Inside a light service robot, one upright carries console and head from a plywood base. Heights are from the board's top.

- Foot: centred by a 5 mm dowel that stands 12 mm out of the board; four angle brackets take M5 screws 30 mm up, one on each side.
- Body covers slide down over it on square sleeves of 20.5 mm bore.
- M5 fixings on left and right: a cover at 567 mm, console arms at 591 and 631 mm. The arms' height must be adjustable.
- Neck mount: rests on the top at 655 mm, with an M5 screw down the middle and another into the back at 593 mm.
- Load: 30 N down, 195 mm ahead and 107 mm to one side, plus a 1.3 kg console 121 mm ahead.
- Lean at the top: 5 mm at most.
- Two needed a year.

Fixings on all four sides, some of them adjustable, call for a slotted profile and not a tube with drilled holes. The sleeves fix its size: 20 × 20 mm, in 6063-T6, with 6 mm slots for M5 nuts.

The load gives 5.9 + 1.5 = 7.4 N m forward and 3.2 N m sideways. The section has about 7,300 mm⁴, so the corner stress is 10,600 × 10 / 7,300 = 15 MPa. The forward lean is 7,400 × 611² / (2 × 70,000 × 7,300) = 2.7 mm at the arms and about 3 mm at the top, inside the limit.

Work on the bar is then short. It is sawn to 655 mm, and the core hole is tapped M5 for 15 mm at the top. At the foot it is reamed to 4.98 mm, 14 mm deep, so that the dowel presses in and does not bottom.

The model, in CadQuery:

```python
"""Column."""

import cadquery as cq

BASE_Z, BASE_T = 60, 15
DECK_Z = BASE_Z + BASE_T
COLUMN_W = 20
COLUMN_TOP = 730
SLOT = [(3.1, 10), (3.1, 8.2), (5.5, 8.2), (5.5, 6.6), (2.8, 3.9)]  # half of the 6 mm slot of a 20 series profile
COLUMN_CORE_D, COLUMN_TAP_L = 4.2, 15
DOWEL_SEAT_D = 4.98
DOWEL_SEAT_L = 14

COLUMN_L = COLUMN_TOP - DECK_Z

slot = (
    cq.Workplane("XY")
    .polyline(SLOT[::-1] + [(-x, y) for x, y in SLOT])
    .close()
    .extrude(COLUMN_L)
)

column = cq.Workplane("XY").rect(COLUMN_W, COLUMN_W).extrude(COLUMN_L).edges("|Z").fillet(1.5)
for angle in (0, 90, 180, 270):
    column = column.cut(slot.rotate((0, 0, 0), (0, 0, 1), angle))

column = (
    column.edges("|Z")
    .filter(lambda e: min(abs(e.Center().x), abs(e.Center().y)) < 6)
    .fillet(0.4)
)

column = (
    column.faces(">Z").workplane(origin=(0, 0, 0)).hole(COLUMN_CORE_D)
    .faces(">Z").workplane(origin=(0, 0, 0)).hole(5, COLUMN_TAP_L)  # M5
    .faces("<Z").workplane(origin=(0, 0, 0)).hole(DOWEL_SEAT_D, DOWEL_SEAT_L)
)

result = column
```
